This housing joins a servo motor's brake section to its encoder cover and lets the cables in. Depth 0 is its front joint, 33.5 its rear; x, y from the shaft axis.
- Both neighbours: 55 mm square, 48 mm bore, O-ring 48 x 1 against this part.
- Front: M3 screws at (±23.5, ±17), heads toward the rear; dowel (15.5, -23).
- Rear: M3 screws at (±17.5, ±23); dowel (23, -23). Dowels 3 mm.
- Inside: brake parts 45 mm across to depth 8.25; a fixed tube, 10.8 mm, ends at 30.75.
- Encoder carrier: 47.94 mm disc seated at depth 32; two M2.5 screws at radius 21.2, 70° and 250°. Encoder plug 10.5 x 4 mm passes near 115°.
- Top: cable plate 51 x 28 centred at depth 19, gasket 45.4 x 24.4, M2.5 screws ±22.3 by ±10.8 from its centre. A plug 9.1 x 15.8 enters there, from x = 4.9 to 14.
- A closable leak-test port.
- IP54. 1,000 yearly.

A square block with round insides suits the lathe: 6061-T6 bar, turned from both ends, then milled and drilled from four sides. No casting die is needed.

In front, a 47.94 mm spigot, 2.5 mm long, centres it on the brake section. The bore is 46 mm for the first 10 mm, to clear the brake parts, then 45 mm. A 4 mm rib at depth 28 carries the encoder side. Its 11.5 mm hole takes the fixed tube, and a curved slot 6 mm wide passes the encoder's plug.

Behind the rib, a recess 1.5 mm deep centres the encoder carrier. The rest of that disc stands out and can centre the cover, so this housing needs no rear spigot.

The top opening, 31 x 17 mm, passes the power plug with 0.6 mm at each end, but only 0.17 mm at the plug's two outer corners, where the opening is rounded to 3 mm. It stays inside the gasket. Every thread into the block is blind or inside the seals, except the M3 leak-test port in the side, which a countersunk screw closes; thread lock seals it.

The part in OpenSCAD (millimetres):

```openscad
/*
Junction housing. z = 0 is its front joint, z runs toward the rear and y is up.

A size that ends in _AT is a depth behind the motor's mounting face, which lies 117.5 in front of that joint.
*/

$fn = 96;
TURNED_FN = 192;
EPS = 0.01;

FRAME = 55;
FRAME_EDGE_R = 0.8;
HALF = FRAME / 2;
FRONT_L = 25.5;
STACK_L = 48;
REAR_L = 18;
BRAKE_HOUSING_L = 26;
JUNCTION_L = 33.5;
STACK_AT = FRONT_L;
REAR_AT = STACK_AT + STACK_L;
BRAKE_HOUSING_AT = REAR_AT + REAR_L;
JUNCTION_AT = BRAKE_HOUSING_AT + BRAKE_HOUSING_L;
LEAD_IN = 0.4;
CLEAR_M3 = 3.4;
TAP_DRILL_M25 = 2.05;
TAP_DRILL_M3 = 2.5;
DRILL_POINT = 140;
FLAT_HEAD_M3_D = 6.72;  // ISO 10642

function corners(x, y) = [[x, y], [-x, y], [-x, -y], [x, -y]];

function polar(radius, angle) = [radius * cos(angle), radius * sin(angle)];

JUNCTION_SCREWS = corners(23.5, 17);
JUNCTION_SINK = 4;
COVER_SCREWS = corners(17.5, 23);
SINK_D = 6;
M3_THREAD_L = 6.6;
M3_DRILL_L = 7.8;
DOWEL_SLIP_D = 3.1;
PIN_HOLE_L = 4.5;
CLOCK_PIN = [15.5, -23];
COVER_PIN = [23, -23];
SPIGOT_D = 48;
SPIGOT_L = 2.5;
SPIGOT_PLAY = 0.06;
// the PAIR_WAY sizes and the span give the curved slot for the encoder's wire pairs with their plug; this part has no slot for the motor's leads
PAIR_WAY_R = 19.3;
PAIR_WAY_W = 6;
LEAD_WAY_SPAN = 28;
ENCODER_ANGLE = 115;
BRAKE_ROOM_D = 46;
BRAKE_ROOM_L = 10;
JUNCTION_BORE = 45;
RIB_BORE = 11.5;
RIB_AT = 145.5;
RIB_T = 4;
PORT_AT = 141.3;
GLANDS_AT = 136.5;
GLAND_SCREWS = corners(22.3, 10.8);
M25_THREAD_L = 5.4;
M25_DRILL_L = 6.2;
OPENING_W = 31;
OPENING_L = 17;
OPENING_R = 3;
OPENING_DEPTH = 12;
ENCODER_TURN = ENCODER_ANGLE - 90;
PLATE_SCREW_R = 21.2;
PLATE_SCREW_ANGLES = [45, 225];

RIB_FRONT = RIB_AT - JUNCTION_AT;
RIB_BACK = RIB_AT + RIB_T - JUNCTION_AT;

// turned outlines, as [diameter, z]
JUNCTION_SPIGOT = [
    [SPIGOT_D - SPIGOT_PLAY, EPS],
    [SPIGOT_D - SPIGOT_PLAY, LEAD_IN - SPIGOT_L],
    [SPIGOT_D - SPIGOT_PLAY - 2 * LEAD_IN, -SPIGOT_L]
];
JUNCTION_ROOM = [
    [BRAKE_ROOM_D + 0.4, -SPIGOT_L - EPS],
    [BRAKE_ROOM_D + 0.4, -SPIGOT_L],
    [BRAKE_ROOM_D, 0.2 - SPIGOT_L],
    [BRAKE_ROOM_D, BRAKE_ROOM_L],
    [JUNCTION_BORE, BRAKE_ROOM_L + 0.5],
    [JUNCTION_BORE, RIB_FRONT],
    [RIB_BORE + 2, RIB_FRONT],
    [RIB_BORE, RIB_FRONT + 1],
    [RIB_BORE, RIB_BACK]
];
JUNCTION_RECESS = [
    [SPIGOT_D, RIB_BACK],
    [SPIGOT_D, JUNCTION_L - 0.2],
    [SPIGOT_D + 0.4, JUNCTION_L],
    [SPIGOT_D + 0.4, JUNCTION_L + EPS]
];

// The solid between a turned outline and the axis.
module turned(outline) {
    rotate_extrude($fn = TURNED_FN)
        polygon(concat(
            [[0, outline[0][1]]],
            [for (p = outline) [p[0] / 2, p[1]]],
            [[0, outline[len(outline) - 1][1]]]
        ));
}

module rounded_rectangle(w, l, r) {
    offset(r = r) square([w - 2 * r, l - 2 * r], center = true);
}

function arc(centre, r, from, to, steps = 48) =
    [for (i = [0:steps]) centre + polar(r, from + (to - from) * i / steps)];

module lead_way(angle, width, radius) {
    a = angle - LEAD_WAY_SPAN / 2;
    b = angle + LEAD_WAY_SPAN / 2;
    polygon(concat(
        arc([0, 0], radius + width / 2, a, b),
        arc(polar(radius, b), width / 2, b, b + 180),
        arc([0, 0], radius - width / 2, b, a),
        arc(polar(radius, a), width / 2, a + 180, a + 360)
    ));
}

// A drilled hole from z = 0 along +z, with its point, and its thread at the major diameter.
module blind_hole(d, depth, thread = 0, thread_l = 0) {
    point = d / 2 / tan(DRILL_POINT / 2);
    translate([0, 0, -EPS]) cylinder(d = d, h = depth + EPS);
    rotate_extrude()
        polygon([[0, depth - 1], [d / 2, depth - 1], [d / 2, depth], [0, depth + point]]);
    if (thread > 0)
        translate([0, 0, -EPS]) cylinder(d = thread, h = thread_l + EPS);
}

// Places on the back face, looking forward.
module from_back(places) {
    for (p = places)
        translate([p[0], p[1], JUNCTION_L]) rotate([180, 0, 0]) children();
}

// The top face, looking down into the housing.
module from_top() {
    translate([0, HALF, GLANDS_AT - JUNCTION_AT]) rotate([90, 0, 0]) children();
}

// The port's side face, looking into the housing.
module from_side() {
    translate([-HALF, 0, PORT_AT - JUNCTION_AT]) rotate([0, 90, 0]) children();
}

difference() {
    union() {
        linear_extrude(JUNCTION_L) rounded_rectangle(FRAME, FRAME, FRAME_EDGE_R);
        turned(JUNCTION_SPIGOT);
    }
    turned(concat(JUNCTION_ROOM, JUNCTION_RECESS));

    from_back(JUNCTION_SCREWS) {
        translate([0, 0, -EPS]) cylinder(d = CLEAR_M3, h = JUNCTION_L + 2 * EPS);
        translate([0, 0, -EPS]) cylinder(d = SINK_D, h = JUNCTION_SINK + EPS);
    }
    from_back(COVER_SCREWS) blind_hole(TAP_DRILL_M3, M3_DRILL_L, 3, M3_THREAD_L);
    translate(CLOCK_PIN) blind_hole(DOWEL_SLIP_D, PIN_HOLE_L);
    from_back([COVER_PIN]) blind_hole(DOWEL_SLIP_D, PIN_HOLE_L);

    translate([0, 0, RIB_FRONT - EPS]) linear_extrude(RIB_T + 2 * EPS) {
        // tapped through the rib for the encoder plate
        for (a = PLATE_SCREW_ANGLES)
            translate(polar(PLATE_SCREW_R, a + ENCODER_TURN)) circle(d = 2.5);
        lead_way(ENCODER_ANGLE, PAIR_WAY_W, PAIR_WAY_R);
    }

    from_top() {
        // both plugs go in here
        translate([0, 0, -EPS]) linear_extrude(OPENING_DEPTH + EPS)
            rounded_rectangle(OPENING_W, OPENING_L, OPENING_R);
        for (p = GLAND_SCREWS)
            translate(p) blind_hole(TAP_DRILL_M25, M25_DRILL_L, 2.5, M25_THREAD_L);
    }

    from_side() {
        translate([0, 0, -EPS]) cylinder(d = 3, h = HALF / 2 + EPS);
        translate([0, 0, -EPS])
            cylinder(r1 = FLAT_HEAD_M3_D / 2 + EPS, r2 = 0, h = FLAT_HEAD_M3_D / 2 + EPS);
    }
}
```
